- One side of the fork that carries a sprung road wheel inside a robot's track. This side takes the spring.
- Datum: the pivot; x toward the wheel, z up. The floor lies at z -33.
- Pivot: bronze sleeve, 11.94 across. Swing 6.3 degrees, which lifts the wheel 8 mm.
- Wheel axle: M5 screw at x 72, z -1.
- Spacer to the fork's other side: M4 screw at x 47, z -15.5.
- Spring: upright at x 35, standing at z -11; 16 outside, wire 2.4. It pushes down with 209 N, and 324 N with the wheel fully up.
- The opposite wheel's arm passes on the same sleeve; each arm has 2.3 mm across.
- Front and rear, left and right. 600 a year. Grit and water.

Only 2.3 mm is free across, so the arm is a flat 2 mm plate, and its strength comes from its height. With the wheel fully up, the 324 N spring acts between supports 35 and 37 away, which gives 324 x 35 x 37 / 72 = 5830 N mm. Under the spring the plate is 11 high: 5830 / (2 x 121 / 6) = 145 MPa, below the yield of 304.

The lower edge runs at z -22, 11 above the floor. About 5 is left when the wheels are fully up.

Laser cutting gives the outline and a flat seat, nearly 17 long between its fillets, for the spring. A tongue 7.5 wide rises 6 into the spring's bore and holds it. Round ends of radius 11 and 10.5 surround the pivot and axle holes. The pivot hole is reamed to 12, because a cut edge would wear the bronze. The plate has no bends, so turning it over serves all four corners.

CAD program (FreeCAD, mm):

```python
"""Outer swing arm, drawn flat: x from the pivot toward the wheel, y up from the floor, so the pivot lies at y 33 and the brief's z is y - 33."""

import math
import FreeCAD as App
import Part
from FreeCAD import Vector

CLEAR = {3: 3.4, 4: 4.5, 5: 5.5, 6: 6.6, 8: 8.4, 10: 10.3}  # clearance holes
PLATE_T = 2  # plates and brackets
SWING_Z = 33
WHEEL_X = 72
WHEEL_Z = 32
SLEEVE_D = 12
ARM_BOSS_R, ARM_TIP_R, ARM_HEEL, ARM_LOW_Z, ARM_KNEE_X, ARM_SEAT_Z = 11, 10.5, 51, 11, 15, 22
FORK_SPACER = (47, 17.5)
SPRING_X = 35
SPRING_D = 16
TONGUE_W, TONGUE_L = 7.5, 6


def polar(radius, angle):
    return radius * math.cos(math.radians(angle)), radius * math.sin(math.radians(angle))


def tangent(point, centre, radius, hand):
    """Where a line from a point touches a circle, which it passes on its left (hand 1) or its right (hand -1)."""
    dx, dy = point[0] - centre[0], point[1] - centre[1]
    x, y = polar(radius, math.degrees(math.atan2(dy, dx) + hand * math.acos(radius / math.hypot(dx, dy))))
    return centre[0] + x, centre[1] + y


def swing_arm_body():
    pivot, tip = (0, SWING_Z), (WHEEL_X, WHEEL_Z)
    knee, heel = (ARM_KNEE_X, ARM_LOW_Z), (ARM_HEEL, ARM_LOW_Z)
    seat_in, seat_out = (SPRING_X - SPRING_D / 2 - 2, ARM_SEAT_Z), (SPRING_X + SPRING_D / 2 + 2, ARM_SEAT_Z)

    def at(point):
        return Vector(point[0], point[1], -PLATE_T / 2)

    boss_low = at(tangent(knee, pivot, ARM_BOSS_R, -1))
    boss_high = at(tangent(seat_in, pivot, ARM_BOSS_R, 1))
    tip_low = at(tangent(heel, tip, ARM_TIP_R, 1))
    tip_high = at(tangent(seat_out, tip, ARM_TIP_R, -1))
    outline = Part.Wire([
        Part.LineSegment(boss_low, at(knee)).toShape(),
        Part.LineSegment(at(knee), at(heel)).toShape(),
        Part.LineSegment(at(heel), tip_low).toShape(),
        Part.Arc(tip_low, at((WHEEL_X + ARM_TIP_R, WHEEL_Z)), tip_high).toShape(),
        Part.LineSegment(tip_high, at(seat_out)).toShape(),
        Part.LineSegment(at(seat_out), at(seat_in)).toShape(),
        Part.LineSegment(at(seat_in), boss_high).toShape(),
        Part.Arc(boss_high, at((-ARM_BOSS_R, SWING_Z)), boss_low).toShape(),
    ])
    body = Part.Face(outline).extrude(Vector(0, 0, PLATE_T))
    corners = [e for e in body.Edges
               if (round(e.CenterOfMass.x, 3), round(e.CenterOfMass.y, 3)) in (knee, heel, seat_in, seat_out)]
    return body.makeFillet(4, corners)


SWING_ARM_HOLES = [((0, SWING_Z), SLEEVE_D), ((WHEEL_X, WHEEL_Z), 5.2), (FORK_SPACER, CLEAR[4])]

tongue = Part.makeBox(TONGUE_W, 2 * TONGUE_L, PLATE_T,
                      Vector(SPRING_X - TONGUE_W / 2, ARM_SEAT_Z - TONGUE_L, -PLATE_T / 2))
tongue = tongue.makeFillet(1.5, [e for e in tongue.Edges if e.BoundBox.ZLength > PLATE_T / 2])

arm = swing_arm_body().fuse(tongue).removeSplitter()
for spot, d in SWING_ARM_HOLES:
    arm = arm.cut(Part.makeCylinder(d / 2, PLATE_T + 2, Vector(spot[0], spot[1], -PLATE_T / 2 - 1)))

result = arm
Part.show(result)
```
